An M.2 SSD is plugged into a socket at one end, and this part holds its free end over a circuit board; it is slid onto the card by hand, and both are then swung down. Heights count from the board's upper face: the card is 0.8 ±0.08 mm thick with its underside at 1.5 mm and has a half-round notch of 3.5 mm, while the board is 1.57 ±0.13 mm thick, with a 3.2 mm hole on the notch's centre and a bare ring 6.5 mm across, and 3.97 mm is free above it. An M2 x 3 pan-head screw comes up through the hole from the board's back and pulls with 250 N, the card pushes with up to 5 N in any direction, fitting the part upside down must be impossible, and 5,000 are needed a year.

Everything here is round and on one axis, so it is turned from C360 brass bar in one set-up and tumbled.

A 1.0 mm groove from 1.4 to 2.4 mm is centred on the card and leaves 0.12 mm for the thickest one. The 3 mm neck has 0.25 mm a side in the notch. With the thread inside, its section modulus is 2.1 mm³, so 5 N lifting the flange 2.6 mm off-axis gives 6 MPa.

Below the 5.5 mm foot, a 3 mm spigot centres in the hole. At 1.2 mm long it stops 0.24 mm short of the thinnest board's back, so the screw always clamps the board. Its 3.9 mm² ring sees at most 250 / 3.9 = 64 MPa.

The M2 thread is 3.25 mm deep: the screw engages 2.63 mm and stops 0.62 mm before its end. The core runs 0.6 mm further for the tap. A 0.55 mm roof closes the top at 3.2 mm, so no screw enters there. The core's floor must be finished flat, with a flat-bottomed drill or an end mill: a 118° drill point is 0.48 mm long and would leave only 0.07 mm of roof.

The part in OpenSCAD (millimetres):

```openscad
// Standoff.

$fn = 96;

SSD_THICK = 0.8;
SEAT_H = 1.5;
SOCKET_H = 3.2;
STANDOFF_D = 5.5;
STANDOFF_H = SOCKET_H;
NECK_D = 3;
GROOVE_W = 1;
GROOVE_Z = SEAT_H + (SSD_THICK - GROOVE_W) / 2;  // the groove is centred on the M.2 card, which is 0.8 +-0.08 thick
SPIGOT_D = 3;
SPIGOT_L = 1.2;
EDGE_BREAK = 0.15;
THREAD_D = 2;
THREAD_L = 3.25;
CORE_D = 1.6;
CORE_L = 3.85;

eps = 0.01;

// disc with both rims chamfered
module collar(d, h) {
    r = d / 2;
    rotate_extrude()
        polygon([
            [0, 0],
            [r - EDGE_BREAK, 0],
            [r, EDGE_BREAK],
            [r, h - EDGE_BREAK],
            [r - EDGE_BREAK, h],
            [0, h]
        ]);
}

module neck() {
    translate([0, 0, GROOVE_Z - eps])
        cylinder(d = NECK_D, h = GROOVE_W + 2 * eps);
}

// spigot with its free end chamfered
module spigot() {
    translate([0, 0, -SPIGOT_L])
        cylinder(d1 = SPIGOT_D - 2 * EDGE_BREAK, d2 = SPIGOT_D, h = EDGE_BREAK);
    translate([0, 0, -SPIGOT_L + EDGE_BREAK])
        cylinder(d = SPIGOT_D, h = SPIGOT_L - EDGE_BREAK + eps);
}

// blind hole from the end of the spigot
module bore(d, depth) {
    translate([0, 0, -SPIGOT_L - eps])
        cylinder(d = d, h = depth + eps);
}

module standoff() {
    difference() {
        union() {
            collar(STANDOFF_D, GROOVE_Z);
            neck();
            translate([0, 0, GROOVE_Z + GROOVE_W])
                collar(STANDOFF_D, STANDOFF_H - GROOVE_Z - GROOVE_W);
            spigot();
        }
        bore(CORE_D, CORE_L);
        bore(THREAD_D, THREAD_L);
    }
}

standoff();
```
